Where a gondola's strut meets the film of a helium hull, this part spreads its push and holds a round hook-and-loop dot.

Take the middle of the dot's adhesive face as datum.

- The dot is 30 mm across and needs a flat, full backing.
- The strut is 3 × 2 mm. The centre of its end lies 3 mm off the datum, square to the dot.
- From there the strut slants away at 55° from the dot's normal.
- Its 3 mm side starts square to that slant and is then turned 17° about the strut's own axis, anticlockwise as seen from the strut's far end.
- These angles lay the dot on the hull, so the part has to set them itself.
- The force along the film is 0.1 N. Nothing sharp may touch the film, which is 25 µm thick.
- 20 a year; low weight matters.

With a slant of 55° and a twist of 17°, this shape would need several set-ups on a mill. Printed in PA12 powder, the angles cost nothing.

The back is a plain disc, 30 mm across and 1 mm thick, so the dot is supported to its edge and the film meets no corner. A low cone, 26 mm wide at its base, stiffens the disc and leads the strut's push outward from the middle.

The flat socket is 3.2 × 2.2 mm and 7 mm deep, with walls of 1.1 mm. It fixes the strut's twist as well as its slant, so the glue can set without a jig. The strut stops 3 mm above the back. At that height the lowest corner of the slanted socket still clears the back face by about 0.3 mm, and the dot's seat stays flat. The socket's mouth has a 0.3 mm lead-in.

CAD program (build123d, mm):

```python
"""Right strut head. Its flat back, z = 0, takes the pad; the socket's slant and twist lay that on the hull"""

from build123d import *

KEY_PLAY = 0.2
PAD_D = 30
STRUT = (3, 2)
SOCKET_WALL, SOCKET_DEPTH, LEAD_IN = 1.1, 7, 0.3
HEAD_T, HEAD_RISE, HEAD_ANGLE, HEAD_TWIST = 1, 3, 55, 17
LOW = (Align.CENTER, Align.CENTER, Align.MIN)


def head_socket(hand):
    return Pos(0, 0, HEAD_RISE) * Rot(-HEAD_ANGLE, 0, 0) * Rot(0, 0, hand * HEAD_TWIST)


def with_socket(base, place, floor):
    """A base with a flat socket, which clocks the strut and stops it at place."""
    bore, seat = [size + KEY_PLAY for size in STRUT], Plane(place)
    with BuildPart() as part:
        add(base)
        with BuildSketch(seat.offset(-floor)):
            RectangleRounded(bore[0] + 2 * SOCKET_WALL, bore[1] + 2 * SOCKET_WALL, SOCKET_WALL)
        extrude(amount=floor + SOCKET_DEPTH)
        with BuildSketch(seat):
            Rectangle(*bore)
        extrude(amount=SOCKET_DEPTH, mode=Mode.SUBTRACT)
        mouth = part.faces().sort_by_distance(seat.offset(SOCKET_DEPTH + 1).origin)[0]
        chamfer(mouth.inner_wires()[0].edges(), LEAD_IN)
    return part.part


with BuildPart() as head:
    Cylinder(PAD_D / 2, HEAD_T, align=LOW)
    with Locations((0, 0, HEAD_T)):
        Cone(PAD_D / 2 - 2, STRUT[1], HEAD_RISE - HEAD_T, align=LOW)

result = with_socket(head.part, head_socket(1), HEAD_T)
```
